Air leaves the dust bin of a cleaning robot through a window of 84 × 29 mm with 3 mm corners, and this seal keeps it from leaking round the edges. It is used in two places: between the bin's rear wall and the suction duct, where the bin slides down past it each time it is put back, and inside the bin, between the same wall and a filter frame of 96 × 42 mm. Both gaps are 2.1 mm and the suction is 1,300 Pa. The bin is held in by hand-closed parts, so the seal may push back with no more than 8 N. At two per robot, 200,000 a year are needed.

With little force to spare, rubber would be too stiff. Soft self-adhesive foam, 3 mm thick, closes to 2.1 mm at about 5 kPa, and that 30% squeeze also takes up moulding tolerances.

The frame is 4 mm wide all round, so it measures 92 × 37 mm outside. Its area is 92 × 37 − 84 × 29 = 968 mm², and it pushes back with 968 mm² × 5 kPa = 4.8 N. The pressure is nearly four times the suction it has to seal against.

It stays inside the filter's 96 × 42 mm frame, so the same piece fits both places and one die serves. The inner edge matches the window and takes nothing from the air's path. Outer corners of 5 mm radius are less likely to peel as the bin slides past.

The model, in CadQuery:

```python
"""Window gasket."""

import cadquery as cq

FOAM = 3
BIN_WINDOW = (84, 29)


def rect(width, height, radius, grow=0):
    return cq.Sketch().rect(width + 2 * grow, height + 2 * grow).vertices().fillet(radius).reset()


result = (
    cq.Workplane("XY")
    .placeSketch(rect(*BIN_WINDOW, radius=5, grow=4))
    .extrude(FOAM)
    .cut(cq.Workplane("XY").placeSketch(rect(*BIN_WINDOW, radius=3)).extrude(FOAM))
)
```
